This housing joins a welding robot's elbow pivot to its rolling forearm and rides on the moving arm. From the pivot, x runs along the forearm, z up and y across. The pivot's reducer seats at y = −62 with a 160 mm body and sixteen M8 bolts on 175 mm; its motor seats at y = −14 with a 95 mm pilot and four M8 on 130. The forearm's roll axis lies at z = 200. Its reducer has a 110 mm body seated at x = 260, twelve M5 threads on 98 mm and a 142 mm flange turning ahead of it. A motor plate with a 121.8 mm spigot closes the rear at x = 160. Cables enter through a covered opening at y = −84. Two 26 mm stop buffers sit at 110 mm radius, at 52° and −29°. A bracket with the 3.9 kg wire feeder bolts to a face at y = −62 behind the pivot, with three M6 at x = −121 and z = 4, 47 and 69. Peak torques are 1,029 N m at the pivot and 180 N m in roll. Splashes and dust occur; 400 a year.

The housing moves with the arm, so every kilogram loads the drives below. Aluminium A356 keeps it light. It needs one room for the pivot drive and another for the roll drive and the cables, and sand cores form them at 400 a year without a costly die.

A round pivot end and a barrel are joined by a hollow neck with walls of 7 to 8 mm. The barrel is 158 mm outside. The 142 mm flange turns in a 145 mm room, which leaves a 6.5 mm wall. At the pivot, 1,029 N m puts 1,029/(16 × 0.0875) = 735 N on each bolt position, which friction in the joint carries.

The pivot reducer's bore is cut from one side. The roll reducer's bore and the hole for its input are milled in one set-up, so that they run true. The buffers lie in the hollow ends of cast horns, which hold them from the side.

The model, in CadQuery:

```python
"""Elbow housing."""

import cadquery as cq
from math import acos, atan2, cos, hypot, pi, radians, sin, tan

J4_OFFSET = 200  # J3 to the J4 line
X, Y, Z = cq.Vector(1, 0, 0), cq.Vector(0, 1, 0), cq.Vector(0, 0, 1)
DRAFT = 1.2  # on every cast wall
STOCK = 3  # left on cast faces that are machined
BLEND = 4  # in the inside corners of castings
LEAD = 0.5  # chamfer on spigots, bores and shaft ends
ZERO_PIN = 6  # at an axis's zero this pin passes through a reamed hole in one link into one in the next
PITCH = {3: 0.5, 4: 0.7, 5: 0.8, 6: 1, 8: 1.25, 10: 1.5, 12: 1.75, 14: 2, 16: 1.5, 20: 1.5, 24: 1.5}
TAP_DRILL = {3: 2.5, 4: 3.3, 5: 4.2, 6: 5, 8: 6.8, 10: 8.5, 12: 10.2, 14: 12, 16: 14.5, 20: 18.5, 24: 22.5}
CLEAR = {3: 3.4, 4: 4.5, 5: 5.5, 6: 6.6, 8: 9, 10: 11, 12: 13.5, 14: 15.5, 16: 18}


def polar(r, angle, x=0, y=0):
    return x + r * cos(radians(angle)), y + r * sin(radians(angle))


def circle_of(pcd, count, start=0):
    return [polar(pcd / 2, start + 360 * k / count) for k in range(count)]


def oblong(x0, x1, y0, y1, r):
    """An outline is a list of circles (x, y, r), anticlockwise, joined by their tangents; r under 0 is a hollow bend."""
    return [(x1 - r, y0 + r, r), (x1 - r, y1 - r, r), (x0 + r, y1 - r, r), (x0 + r, y0 + r, r)]


def inset(circles, by):
    return [(x, y, r - by) for x, y, r in circles]


def lean(depth):
    return depth * tan(radians(DRAFT))


# AC servo motor 110 frame 200 V 1.5 kW 4.8 N m with 24 V brake and absolute encoder
J3_SERVO_PILOT, J3_SERVO_PCD = 95, 130
# cycloidal reducer RV-40E 105:1
J3_RV_BODY, J3_RV_FLANGE_TO, J3_RV_PCD, J3_RV_BOLT, J3_RV_BOLTS = 160, 46, 175, 8, 16
MOTOR_WALL, ELBOW_MOTOR_WALL = 19, 14  # between the pivot's motor and reducer, at the bolt bosses and beside them: the motor's bolt holes end blind in the bosses
PLUG_PITCH = 1  # grease and drain plugs are M10x1
LEAD_HOLE = 40  # the motor plugs pass it one by one before the slit bush goes in
OUTPUT_Y = -108  # the pivot's reducer meets the lower arm here
BUFFER_D, BUFFER_LONG, HORN_R = 26, 22, 11
J3_ZERO_R, J3_ZERO_ANGLE = 110, 136
ELBOW_R, ELBOW_HALF, ELBOW_WALL = 100, 58, 7
ELBOW_NECK = [(0, 0, ELBOW_R), (270, 133, 18), (195, 131, 18), (62, 104, -18)]
ELBOW_TAIL = [(-119, 65, 12), (-119, -2, 12), (-70, -34, 24), (-50, 65, 12)]
J3_CASE_Y, J3_MOTOR_Y = OUTPUT_Y + J3_RV_FLANGE_TO, -14
J3_BUFFERS, J3_GREASE = [polar(110, 52), polar(110, -29)], [(0, 71), (0, -71)]  # grease holes
J3_HORNS, J3_BUFFER_Y = [[(*polar(110, a), HORN_R) for a in angles] for angles in ((45, 30), (-22, -7))], -74
J3_HORN_Y = J3_BUFFER_Y - BUFFER_LONG
J3_ZERO, J4_ZERO = polar(J3_ZERO_R, J3_ZERO_ANGLE + 90), (70, 60)  # the second in y and z from the J4 line
BARREL_R, BARREL_X = 79, (160, 300)
J4_SEAT_X = 260
J4_WALL_X = 248
J4_FLANGE = 142
J4_BODY = 110
J4_WALL_HOLE = 76  # the wave generator turns in it, so it is milled with the case bore
J4_CASE_BOLTS = circle_of(98, 12, 15)
SIDE_Y = -84
SIDE_COVER = [(150, 109, 16), (159, 90, 16), (177, 91, 17), (266, 160, 26), (266, 244, 26), (192, 244, 26), (152, 141, -14)]
SIDE_SCREWS = [(181, 257), (277, 257), (282, 157), (217, 108), (175, 165)]
ELBOW_BLOCK, BLOCK_SCREWS = (262, 200), [(-30, 0), (30, 0)]
ELBOW_BUSH, GAS_OUTLET, ELBOW_FIXTURE = (178, 92), (140, 74), (202, 112)  # the last takes a screw for milling, then a plug
J4_PLATE_SCREWS = circle_of(136, 6, 30)
FEEDER_SCREWS = [(-121, 69), (-121, 47), (-121, 4)]


def across(way):
    """The two axes in which spots are given on a face that looks along way."""
    return (Y, Z) if way.x else (X, Z) if way.y else (X, Y)


def spot(way, level, at=(0, 0)):
    u, v = across(way)
    return u * at[0] + v * at[1] + cq.Vector(abs(way.x), abs(way.y), abs(way.z)) * level


def shifted(spots, x, y):
    return [(a + x, b + y) for a, b in spots]


def tangents(circles):
    """For each circle: where the outline comes on, its middle, and where it goes off."""
    turns = [atan2(y1 - y0, x1 - x0) - acos((r0 - r1) / hypot(x1 - x0, y1 - y0)) for (x0, y0, r0), (x1, y1, r1) in zip(circles, circles[1:] + circles[:1])]
    arcs = []
    for (x, y, r), on, off in zip(circles, turns[-1:] + turns, turns):
        sweep = (off - on) % (2 * pi) - (2 * pi if r < 0 else 0)
        arcs.append([(x + r * cos(a), y + r * sin(a)) for a in (on, on + sweep / 2, off)])
    return arcs


def outline(circles, y):
    """The outline, drawn in x and z at the level y."""
    arcs = tangents(circles)
    sketch = cq.Workplane("XZ", origin=(0, y, 0)).moveTo(*arcs[0][0])
    for arc, after in zip(arcs, arcs[1:] + arcs[:1]):
        sketch = sketch.threePointArc(arc[1], arc[2]).lineTo(*after[0])
    return sketch.close()


def prism(circles, start, end):
    """The outline from one level of y to another."""
    return outline(circles, start).extrude(start - end)


def section_plane(way, at=(0, 0), level=0):
    """The plane of a turned section: its x is the radius, its y the height above level along way."""
    u = across(way)[0]
    return cq.Plane(spot(way, level, at), u, u.cross(way))


def round_body(points, way, at=(0, 0), level=0):
    """The section (radius, height), turned about the axis through at."""
    return cq.Workplane(section_plane(way, at, level)).polyline(points).close().revolve(360, (0, 0, 0), (0, 1, 0))


def round_core(points, way, at=(0, 0), r=BLEND):
    """A turned core; its outer corners, which are the casting's inside corners, are rounded."""
    steps = [cq.Vector(b) - cq.Vector(a) for a, b in zip(points[-1:] + points, points + points[:1])]
    outer = [p for p, u, v in zip(points, steps, steps[1:]) if p[0] and u.cross(v).z > 0 and min(u.Length, v.Length) > 2 * r * tan(u.getAngle(v) / 2)]
    face = cq.Face.makeFromWires(cq.Wire.makePolygon([cq.Vector(p) for p in points], close=True))
    face = face.fillet2D(r, [v for v in face.Vertices() if any(hypot(v.X - x, v.Y - y) < 0.01 for x, y in outer)])
    core = cq.Solid.revolve(face, 360, cq.Vector(0, 0, 0), cq.Vector(0, 1, 0))
    return cq.Workplane(obj=core.moved(cq.Location(section_plane(way, at))))


def rod(d, start, end, way, at=(0, 0)):
    return round_body([(0, start), (d / 2, start), (d / 2, end), (0, end)], way, at)


def tapered(circles, start, end, edge=0):
    """The outline at y = start, drawn in by the draft up to y = end, where its edge is rounded."""
    wires = [outline(circles, start).val(), outline(inset(circles, lean(abs(end - start))), end).val()]
    body = cq.Workplane(obj=cq.Solid.makeLoft(wires, True))
    return body.faces(">Y" if end > start else "<Y").edges().fillet(edge) if edge else body


def drafted(circles, near, far, edge=0):
    """A cast body about its parting plane y = 0."""
    return tapered(circles, 0, near, edge).union(tapered(circles, 0, far, edge))


def boss(at, r, start, end):
    return round_body([(0, start), (r + lean(abs(end - start)), start), (r, end), (0, end)], Y, at)


def blended(body, *parts):
    """The body with the parts added and the edges where they meet rounded."""
    old = cq.Compound.makeCompound([e for piece in (body, *parts) for e in piece.edges().vals()])
    for part in parts:
        body = body.union(part)
    return body.edges().filter(lambda e: old.distance(cq.Vertex.makeVertex(*e.positionAt(0.4).toTuple())) > 0.01).fillet(BLEND)


def seat(way, level, at, d, depth=0, over=0, cored=0, fit=False):
    """A round face or bore, cut from level down to depth; over: metal that stands above level; cored: the hole that is there before."""
    r, hole = d / 2, 0 if depth else cored / 2
    mouth = [(r, -LEAD), (r + LEAD, 0), (r + LEAD, 0.5)] if fit else [(r, over + 0.5)]
    return round_body([(hole, -depth), (r, -depth), *mouth, (hole, mouth[-1][1])], way, at, level)


def flat(way, level, box, over):
    """An open flat over (x0, x1, y0, y1)."""
    x0, x1, y0, y1 = box
    plane = cq.Plane(spot(way, level), across(way)[0], way)
    return cq.Workplane(plane).center((x0 + x1) / 2, (y0 + y1) / 2).rect(x1 - x0, y1 - y0).extrude(over + 0.5)


def holes(way, level, spots, d, depth, kind="drill", fine=0):
    """Holes from level down to depth. kind: drill, flat (a counterbore), tap or ream; fine: the pitch of a fine thread."""
    drill, deep = d, depth  # of the drilled hole
    if kind == "tap":
        drill, deep = d - fine if fine else TAP_DRILL[d], depth + 2 * (fine or PITCH[d])
    elif kind == "ream":
        drill, deep = round(d - (0.2 if d < 13 else 0.5), 1), depth + 1
    line = [(0, 0.5), (d / 2, 0.5), (d / 2, -depth)]
    if deep > depth:
        line += [(drill / 2, -depth), (drill / 2, -deep)]
    line.append((0, -deep - (0 if kind == "flat" else 0.3 * drill)))
    return cq.Workplane().newObject([round_body(line, way, at, level).val() for at in spots])


J4_AXIS = (0, J4_OFFSET)


def elbow_housing_skin():
    rear, front = BARREL_X
    skin = (
        rod(2 * BARREL_R, rear - 6, front + 6, X, J4_AXIS)
        .intersect(drafted(oblong(rear - 4, front + 4, 80, 320, 10), -90, 90))
        .union(drafted(ELBOW_NECK, -ELBOW_HALF, ELBOW_HALF, 12))
    )
    skin = blended(skin, drafted(ELBOW_TAIL, J3_CASE_Y - STOCK, 40, 3))
    skin = skin.union(tapered(inset(SIDE_COVER, -lean(-SIDE_Y)), 0, SIDE_Y - STOCK))
    skin = blended(skin, drafted(oblong(228, 290, 262, 284, 5), -30, 30, 3), drafted(oblong(163, 181, 262, 283, 5), -30, 30, 3))  # pads on the barrel
    skin = skin.union(boss((0, 0), ELBOW_R - 3.5, -20, J3_CASE_Y - STOCK))
    for x, z in J3_BUFFERS:
        skin = skin.union(tapered([(x, z, 13), (0.8 * x, 0.8 * z, 16)], 0, J3_CASE_Y - STOCK))
    for horn in J3_HORNS:
        skin = skin.union(tapered(inset(horn, lean(J3_HORN_Y)), 0, J3_HORN_Y, 3))
    for at in J3_BUFFERS:
        skin = skin.union(boss(at, HORN_R, -46, J3_BUFFER_Y - 2))
    # zeroing ears
    skin = skin.union(tapered([(*J3_ZERO, 10), (0.8 * J3_ZERO[0], 0.8 * J3_ZERO[1], 16)], 0, J3_CASE_Y - STOCK))
    return skin.union(tapered(oblong(front - 16, front + STOCK, J4_OFFSET + J4_ZERO[1] - 10, J4_OFFSET + J4_ZERO[1] + 10, 4), 0, J4_ZERO[0] + 9, 2))


def elbow_housing_cores():
    rear, front = BARREL_X
    reducer_end, rear_ring = rod(2 * BARREL_R - 2, J4_WALL_X - 2, front + 9, X, J4_AXIS), rod(2 * BARREL_R - 2, rear - 9, rear + 14, X, J4_AXIS)
    room = (
        prism(inset(ELBOW_NECK, ELBOW_WALL + 1), ELBOW_WALL - ELBOW_HALF, ELBOW_HALF - ELBOW_WALL)
        .faces("<Y or >Y").edges().fillet(BLEND)
        .union(prism(inset(SIDE_COVER, 11), SIDE_Y - 30, -8))
        .cut(rod(2 * ELBOW_R - 2, -90, 90, Y))
        .cut(reducer_end)
        .cut(rear_ring)
        .cut(cq.Workplane("XY", origin=(J4_WALL_X - 2, SIDE_Y - STOCK, 163)).box(front - J4_WALL_X + 2, STOCK - SIDE_Y, 237 - 163, centered=False))
        .cut(rod(2 * (BARREL_R + 7 + ELBOW_WALL), rear - 50, rear + ELBOW_WALL, X, J4_AXIS))  # the neck's wall under the J4 plate
    )
    for at in SIDE_SCREWS:
        room = room.cut(rod(12, SIDE_Y - STOCK, SIDE_Y + 16, Y, at))
    room = room.union(round_core([(0, rear - 40), (59, rear - 40), (59, rear + 14), (BARREL_R - ELBOW_WALL, rear + 18), (BARREL_R - ELBOW_WALL, J4_WALL_X - 6), (68, J4_WALL_X - 2), (36, J4_WALL_X - 2), (36, J4_SEAT_X + 2),
                                  (52, J4_SEAT_X + 2), (52, 280), (70, 280), (70, front + 40), (0, front + 40)], X, J4_AXIS))
    wall, motor_seat = J3_MOTOR_Y - ELBOW_MOTOR_WALL, J3_MOTOR_Y + STOCK
    joint = round_core([(0, -95), (75, -95), (77, J3_CASE_Y - STOCK), (77, wall - 4), (73, wall), (44, wall), (44, motor_seat), (85, motor_seat), (89, motor_seat + 4), (90, ELBOW_HALF), (88, 90), (0, 90)], Y)
    for x, z in circle_of(J3_SERVO_PCD, 4, 45):
        joint = joint.cut(tapered([(x, z, 9), (1.2 * x, 1.2 * z, 9)], wall + 1, J3_MOTOR_Y - MOTOR_WALL))
    tail = prism(inset(ELBOW_TAIL, 7), J3_CASE_Y + 20, 70).faces("<Y").edges().fillet(BLEND).cut(rod(2 * ELBOW_R + 1, -90, 90, Y))
    return room, joint, max(tail.solids().vals(), key=lambda s: s.Volume())


housing = elbow_housing_skin()
for core in elbow_housing_cores():
    housing = housing.cut(core)

# reducer side
housing = (
    housing
    .cut(flat(-Y, SIDE_Y, (128, 298, 70, 276), STOCK))  # side face
    .cut(flat(-Y, J3_CASE_Y, (-135, -28, -105, 95), STOCK))  # tail face
    .cut(seat(-Y, J3_CASE_Y, (0, 0), 2 * ELBOW_R - 6, over=STOCK, cored=152))  # J3 case face
    .cut(seat(-Y, J3_CASE_Y, (0, 0), J3_RV_BODY, 28, cored=154, fit=True))  # J3 case bore
    .cut(seat(-Y, J3_MOTOR_Y - ELBOW_MOTOR_WALL, (0, 0), J3_SERVO_PILOT, ELBOW_MOTOR_WALL + 4, cored=88, fit=True))  # J3 motor pilot
    .cut(holes(-Y, J3_CASE_Y, circle_of(J3_RV_PCD, J3_RV_BOLTS), J3_RV_BOLT, 21, "tap"))  # J3 case bolts
    .cut(seat(-Y, J3_BUFFER_Y, J3_BUFFERS[0], BUFFER_D + 0.2, over=BUFFER_LONG))  # upper buffer seat
    .cut(seat(-Y, J3_BUFFER_Y, J3_BUFFERS[1], BUFFER_D + 0.2, over=BUFFER_LONG))  # lower buffer seat
    .cut(holes(-Y, J3_BUFFER_Y, J3_BUFFERS, 6, 12, "tap"))  # buffer screws
    .cut(holes(-Y, J3_CASE_Y, [J3_ZERO], ZERO_PIN, 21, "ream"))  # J3 zero
    .cut(holes(-Y, J3_CASE_Y, FEEDER_SCREWS, 6, 22, "tap"))  # bracket screws
    .cut(holes(-Y, SIDE_Y, SIDE_SCREWS, 4, 10, "tap"))  # side screws
    .cut(holes(-Y, SIDE_Y, [(ELBOW_BLOCK[0], ELBOW_BLOCK[1] + z) for z, _ in BLOCK_SCREWS], 4, 8, "tap"))  # block screws
)

# motor side
housing = (
    housing
    .cut(seat(Y, J3_MOTOR_Y, (0, 0), 164, over=STOCK, cored=88))  # J3 motor face
    .cut(holes(Y, J3_MOTOR_Y, circle_of(J3_SERVO_PCD, 4, 45), 8, 12, "tap"))  # J3 motor bolts
    .cut(holes(Y, J3_MOTOR_Y, J3_GREASE, 10, ELBOW_MOTOR_WALL + 4, "tap", fine=PLUG_PITCH))  # grease holes
    .cut(holes(Y, ELBOW_HALF, [ELBOW_BUSH], LEAD_HOLE, 10, "flat"))  # lead hole
    .cut(holes(Y, ELBOW_HALF, [GAS_OUTLET], 16, 12, "tap"))  # gas outlet
    .cut(holes(Y, ELBOW_HALF, [ELBOW_FIXTURE], 8, 12, "tap"))  # fixture hole
    .cut(holes(Y, 0, [J3_ZERO], 10, -J3_CASE_Y - 20, "flat"))  # J3 zero room
)

# barrel
housing = (
    housing
    .cut(flat(X, BARREL_X[1], (-84, 84, 116, 284), 4))  # front face
    .cut(seat(X, BARREL_X[1], J4_AXIS, J4_FLANGE + 3, 22, cored=104))  # J4 flange room
    .cut(seat(X, BARREL_X[1] - 22, J4_AXIS, J4_BODY, BARREL_X[1] - 22 - J4_SEAT_X, cored=72, fit=True))  # J4 case bore
    .cut(seat(X, J4_SEAT_X, J4_AXIS, J4_WALL_HOLE, J4_SEAT_X - J4_WALL_X + STOCK, cored=72))  # J4 wall hole
    .cut(holes(X, J4_SEAT_X, shifted(J4_CASE_BOLTS, *J4_AXIS), CLEAR[5], 15))  # J4 case bolts
    .cut(holes(X, BARREL_X[1], shifted([J4_ZERO], *J4_AXIS), ZERO_PIN, 17, "ream"))  # J4 zero
    .cut(seat(-X, BARREL_X[0], J4_AXIS, 2 * BARREL_R + 14, over=40, cored=116))  # plate face
    .cut(seat(-X, BARREL_X[0], J4_AXIS, 122, 15, cored=118, fit=True))  # plate pilot
    .cut(seat(-X, J4_WALL_X, J4_AXIS, 110, over=2, cored=70))  # J4 bolt face
    .cut(holes(-X, BARREL_X[0], shifted(J4_PLATE_SCREWS, *J4_AXIS), 5, 12, "tap"))  # plate screws
)

result = housing
```
